Design the sheet for the stator core of a 14 N m servo motor, 42 N m at peak. The core is 112 mm long, and we need 1,344,000 sheets a year.

From the motor's axis outward: the rotor has eight poles and is 68.8 mm across. Twelve coils, one to a tooth, are wound in place by a needle 3 mm wide, each with 30 turns of 1.32 mm wire. Slot paper 0.25 thick lines every slot. End insulators locate by one peg for each tooth, 2.3 mm thick, on a radius of 56.5. The housing's bore is 119.8 when cold; it is fitted hot and must grip the core.

At 3,000 rpm the field alternates at 200 Hz. The winding may reach 150 °C.

At 200 Hz, 0.5 mm electrical steel keeps iron loss moderate at a fair price, and 224 sheets make up the core. A progressive die cuts them from strip with bonding varnish.

The outside is 120, which gives the housing 0.2 mm of grip. The 70 mm bore leaves 0.6 of clear gap round the rotor.

Each tooth gathers flux from 70π / 12 = 18.3 mm of the bore into a width of 10 mm, so 0.8 T in the gap makes about 1.5 T in the tooth. The ring behind the slots is 5.6 deep; it carries half a tooth's flux each way and needs no more.

The slot mouths are 3.8 wide: less two papers, 3.3 stays for the needle. Twelve 2.5 mm holes behind the teeth take the pegs. One closed ring keeps the bore round without joints.

The model, in CadQuery:

```python
"""Stator lamination. Twelve teeth in one ring, which is wound by a needle through the slots' mouths."""

import math
import cadquery as cq

LAM_T = 0.5
STATOR_D = 120
STATOR_BORE = 70
TEETH, TOOTH_W, TOOTH_NECK, SLOT_FLOOR, SLOT_BACK, SLOT_MOUTH, TIP_T, SLOT_R = 12, 10, 37, 53, 54.4, 3.8, 1.1, 0.5
TOOTH_STEP = 360 / TEETH
PEG_AT = 56.5
PEG_HOLE = 2.5


def polar(r, angle):
    return r * math.cos(math.radians(angle)), r * math.sin(math.radians(angle))


def turn(point, angle):
    """A point (x, y) turned about the axis."""
    c, s = polar(1, angle)
    return point[0] * c - point[1] * s, point[0] * s + point[1] * c


def mirrored(points):
    """A whole outline from its half on one side of x."""
    return [*points, *[(x, -y) for x, y in points[::-1]]]


def slot_outline(inset=0):
    """One winding slot about +x, open to the bore; with inset, the room inside a liner of that thickness."""
    half = TOOTH_STEP / 2
    neck, floor = (turn((x, TOOTH_W / 2 + inset), -half) for x in (TOOTH_NECK + inset / 2, SLOT_FLOOR - inset))
    side = [(STATOR_BORE / 2 - 2, -SLOT_MOUTH / 2 + inset), (STATOR_BORE / 2 + TIP_T + inset, -SLOT_MOUTH / 2 + inset), neck, floor]
    c, s = polar(1, half)
    return mirrored([*side, (SLOT_BACK - inset, ((SLOT_BACK - inset) * c - SLOT_FLOOR + inset) / s)])


# the neck and floor corners are the only ones well outside the mouth's width
slot = (
    cq.Workplane("XY")
    .polyline(slot_outline())
    .close()
    .extrude(LAM_T)
    .edges("|Z")
    .filter(lambda e: abs(e.Center().y) > SLOT_MOUTH)
    .fillet(SLOT_R)
)

lamination = (
    cq.Workplane("XY")
    .circle(STATOR_D / 2)
    .circle(STATOR_BORE / 2)
    .polarArray(PEG_AT, 0, 360, TEETH)
    .circle(PEG_HOLE / 2)
    .extrude(LAM_T)
)
for k in range(TEETH):
    lamination = lamination.cut(slot.rotate((0, 0, 0), (0, 0, 1), (k + 0.5) * TOOTH_STEP))

result = lamination
```
